- One of the two side members of a hand-pumped 59 kN workshop press. It ties the top beam to the bed that carries the work. 8,000 a year.
- Heights are from the floor, and widths outward from the inner face, which stands 330 mm from the other upright.
- Three members, each 60 mm deep, are welded to the inner face: a top beam at 880 to 940 mm (a square tube, closed by the uprights), a guide beam at 493 to 553 mm, and a spreader at 5 to 40 mm.
- The bed's two rails pass in front and behind, 62 mm apart. They rest on a 16 mm pin that runs front to back, 18 mm out, at 85, 175, 265 or 355 mm.
- A foot that stands on the floor is fixed to the outer side.
- Pull: 29.5 kN at rating; 44 kN should leave no set.
- The welded frame is powder coated and baked.

A rolled channel in S355 does this: 60 x 35 x 5 mm, sawn to 935 mm. Its back gives the beams a flat face to weld to, and its two flanges carry the pin on both sides. The pull makes 69 MPa where the holes leave 430 mm²; the pin, 9 mm off that section's centroid, adds up to 136 MPa at the flange edges.

The holes are 17 mm, drilled through both flanges in line, so that a 16 mm pin still slides after painting. Each flange takes 14.75 kN on 16 x 5 mm, 184 MPa, and 277 MPa at the 44 kN case. That average is below yield, but the loose pin touches only a narrow strip, so I expect a small set there and don't claim the 44 kN.

The lower end stops 5 mm above the floor, which leaves the foot to stand on it. A 6 mm hole at 910 mm lets the closed top beam breathe in the oven.

The part in FreeCAD (millimetres):

```python
"""Upright."""

import FreeCAD as App
import Part
from FreeCAD import Vector

HEIGHT = 940
FRAME_Z = 5
DEPTH, FLANGE, WALL = 60, 35, 5  # channel of the uprights and the spreader
HOLE_D, HOLE_X, HOLE_Z, HOLE_PITCH, HOLES = 17, 18, 85, 90, 4
BEAM_H = 60
VENT_D = 6
VENT_Z = HEIGHT - BEAM_H / 2


def channel(web, flange, t, length):
    """Rolled channel: back on x = 0, flanges toward +x."""
    outer = Part.makeBox(flange, web, length, Vector(0, -web / 2, 0))
    inner = Part.makeBox(flange, web - 2 * t, length, Vector(t, -web / 2 + t, 0))
    return outer.cut(inner)


holes = [
    Part.makeCylinder(
        HOLE_D / 2,
        2 * DEPTH,
        Vector(HOLE_X, -DEPTH, HOLE_Z + i * HOLE_PITCH),
        Vector(0, 1, 0),
    )
    for i in range(HOLES)
]
# vents the welded top beam
vent = Part.makeCylinder(VENT_D / 2, 2 * FLANGE, Vector(-FLANGE, 0, VENT_Z), Vector(1, 0, 0))

result = (
    channel(DEPTH, FLANGE, WALL, HEIGHT - FRAME_Z)
    .translated(Vector(0, 0, FRAME_Z))
    .cut(holes + [vent])
)
Part.show(result)
```
